Behind each removable end panel of a sheet-steel robot cabinet, a doorway frame has to hold the panel's screws and join the cabinet's corners. Take the middle of the bottom edge as datum. The panel is 1.5 mm thick, spans ±177 mm and is 331 mm high. Its eight M5 x 8 screws sit at ±165 mm, at heights of 34, 164 and 294 mm, and at ±100 mm at 319 mm. The 1.5 mm corner skins lie in the panel's plane, start at ±179 mm and begin to bend at ±222 mm. A 3 mm steel floor meets the frame's inner face at the bottom. Hands and plugs need a clear opening of at least 300 x 300 mm, and the panel comes off for every service. Yearly need: 300.

Panel and corner skins are too thin to hold threads, so this frame supplies the thickness. It is laser-cut from 5 mm S235, which gives an M5 screw about six turns of thread and welds to the skins and floor. Cutting it flat in one piece keeps all eight threads in position without a jig.

The shape is an upside-down U, 402 mm wide and 331 mm high. Its legs run from 153 to 201 mm off centre. That puts 24 mm behind the panel's edge and 22 mm behind the corner skin for welding, and stops 21 mm short of the bend. The top bar is 23 mm high, with its screws near the middle. There is no bar at the bottom, where the floor ties the legs. The opening is 306 x 308 mm, with 6 mm radii in its upper corners.

The part in build123d (millimetres):

```python
"""End surround."""

from types import SimpleNamespace as Sizes
from build123d import *

BASE_H = 352
RIM_Z = 686
RIM_GAP = 3
SKIN_H = RIM_Z - RIM_GAP - BASE_H
END_PANEL = Sizes(half=177, top_screw=100)
PANEL_EDGE, PANEL_ROWS, PANEL_TOP_ROW = 12, (34, 164, 294), 319
SURROUND_T = 5
DOWN = (Align.CENTER, Align.CENTER, Align.MAX)
CUT = Mode.SUBTRACT


def at_height(points, z):
    return [(x, y, z) for x, y in points]


def outline(points, plane=Plane.XY):
    """A closed sketch through points; a third number rounds that corner."""
    with BuildSketch(plane) as sketch:
        with BuildLine():
            Polyline([p[:2] for p in points], close=True)
        make_face()
        for x, y, radius in (p for p in points if len(p) == 3):
            fillet(sketch.vertices().sort_by_distance((x, y, 0))[0], radius)
    return sketch.sketch


def drilled(d, depth):
    Cylinder(d / 2, depth, align=DOWN, mode=CUT)


def both_sides(half):
    return half + [(-x, *rest) for x, *rest in reversed(half)]


def panel_screws(p):
    return both_sides([(p.half - PANEL_EDGE, z) for z in PANEL_ROWS] + [(p.top_screw, PANEL_TOP_ROW)])


p = END_PANEL

with BuildPart() as piece:
    extrude(outline(both_sides([(p.half - 24, SKIN_H - 23, 6), (p.half - 24, 0), (p.half + 24, 0), (p.half + 24, SKIN_H)])), SURROUND_T, dir=(0, 0, 1))
    with Locations(at_height(panel_screws(p), SURROUND_T)):
        drilled(5, SURROUND_T)

result = piece.part
```
